We need 100 a year of the inner plate that holds a robot's gearmotor under its base plate. Take the axle's height as zero.

The part drops from above through a slot 12.4 x 3.4 in the base plate, which is 3 thick with its top at +14.15. The slot's mouth flares by 0.4 a side. It hangs from there, flat against the gearbox's inner side. Two M3 screws come through the gearbox at +8.75 and -8.75, on the slot's centre line, and end in standard nuts, 5.5 across flats and 2.4 thick, on this part's far side. There the base plate's underside has a recess on the same centre line, 8 wide, 0.6 deep and reaching 4.5 out from this part, because the upper nut stands up to +11.5. The fitter has one hand on the gearbox and one on the screwdriver, and none free for the nuts.

The wheel's load tries to lift the gearbox's outer side and pulls this part down with about 8 N. The motor runs warm, and the screws stay tight for years.

The nuts must hold themselves, so each is pressed into a hexagonal trap before the motor goes in, but only once this part hangs in its slot: with a nut in place it is 4.2 thick, and the slot is 3.4. The trap is 5.44 across flats, 0.06 tighter than the largest standard nut, with a small flare at its mouth. It is 1.2 deep: half the nut is held against turning, and 1.8 of plate stays under it. Standard nuts may be as small as 5.32, though, and such a nut lies 0.12 loose: the trap alone doesn't hold it, and the screw can push it out. So each nut also gets a drop of gel superglue on its flats, clear of the thread, which sets before the motor goes in. From then on this part stays in the base plate.

The shape is a T. A stem 12 wide and 3 thick passes the slot with 0.2 a side, and a head 18 wide and 3 high rests 2.4 on the base plate at each end. The stem reaches 13 below the axle, past the lower trap, and its tip is bevelled to find the slot.

PETG creeps less than PLA under a tight screw near a warm motor. It still creeps, and the screws' grip fades with the years, so each thread takes a drop of threadlocker that suits plastics. Printed flat and solid, the plate carries its pull along the layers. Through a trap about 22 mm² remains, so 8 N makes under 0.4 MPa.

CAD program (CadQuery, mm):

```python
"""Nut holder. The inner holder, with two nut traps toward +z."""

import math

import cadquery as cq

TYRE_D = 66
AXLE_Z = TYRE_D / 2
BOX_H = 22.3
DECK_T = 3
LOWER_Z = AXLE_Z + BOX_H / 2
LOWER_TOP = LOWER_Z + DECK_T
M3_HOLE = 3.4
MOUNT_PITCH = 17.5
HOLDER_T, HOLDER_W, HOLDER_HEAD, HOLDER_DROP = 3, 12, (18, 3), 13
LEAD_IN = 0.6
TRAP_DEPTH, TRAP_GRIP = 1.2, 0.06  # ISO 4032 M3 nuts are pressed half into the inner holder


def about(middle, width):
    return middle - width / 2, middle + width / 2


def both(*places):
    return [(x, side * y) for x, y in places for side in (-1, 1)]


def holder_plate():
    """A T that hangs through the deck; y = 0 is the axle's height."""
    neck = LOWER_TOP - AXLE_Z
    head = (
        cq.Workplane("XY")
        .box(*HOLDER_HEAD, HOLDER_T, centered=(True, False, True))
        .translate((0, neck, 0))
    )
    plate = (
        cq.Workplane("XY")
        .box(HOLDER_W, HOLDER_DROP + neck, HOLDER_T, centered=(True, False, True))
        .translate((0, -HOLDER_DROP, 0))
        .edges("|Z and <Y")
        .fillet(1.5)
        .union(head)
        .edges("|Z and >Y")
        .fillet(1)
        .faces(">Z")
        .workplane(origin=(0, 0, 0))
        .pushPoints(both((0, MOUNT_PITCH / 2)))
        .hole(M3_HOLE)
    )
    lead_in = cq.Workplane("XY").box(HOLDER_W, LEAD_IN, LEAD_IN).rotate((0, 0, 0), (1, 0, 0), 45)
    for z in about(0, HOLDER_T):  # the tip leads into the slot
        plate = plate.cut(lead_in.translate((0, -HOLDER_DROP, z)))
    return plate


NUTS = {2.5: (5, 2), 3: (5.5, 2.4)}

# The nuts go in only once this part hangs in its slot, each with a drop of gel superglue on its flats, which sets before the motor goes in.
# The upper one stands up into the recess in the base plate's underside. Each thread takes a drop of threadlocker that suits plastics.
flats, lead = NUTS[3][0] - TRAP_GRIP, LEAD_IN / 2
corners, mouth = (width / math.cos(math.pi / 6) for width in (flats, flats + 2 * lead))
holder = holder_plate()
for y in about(0, MOUNT_PITCH):
    trap = (
        cq.Workplane("XY", origin=(0, y, HOLDER_T / 2 - TRAP_DEPTH))
        .polygon(6, corners)
        .workplane(offset=TRAP_DEPTH - lead)
        .polygon(6, corners)
        .workplane(offset=lead)
        .polygon(6, mouth)
        .loft(ruled=True)
    )
    holder = holder.cut(trap)

result = holder
```
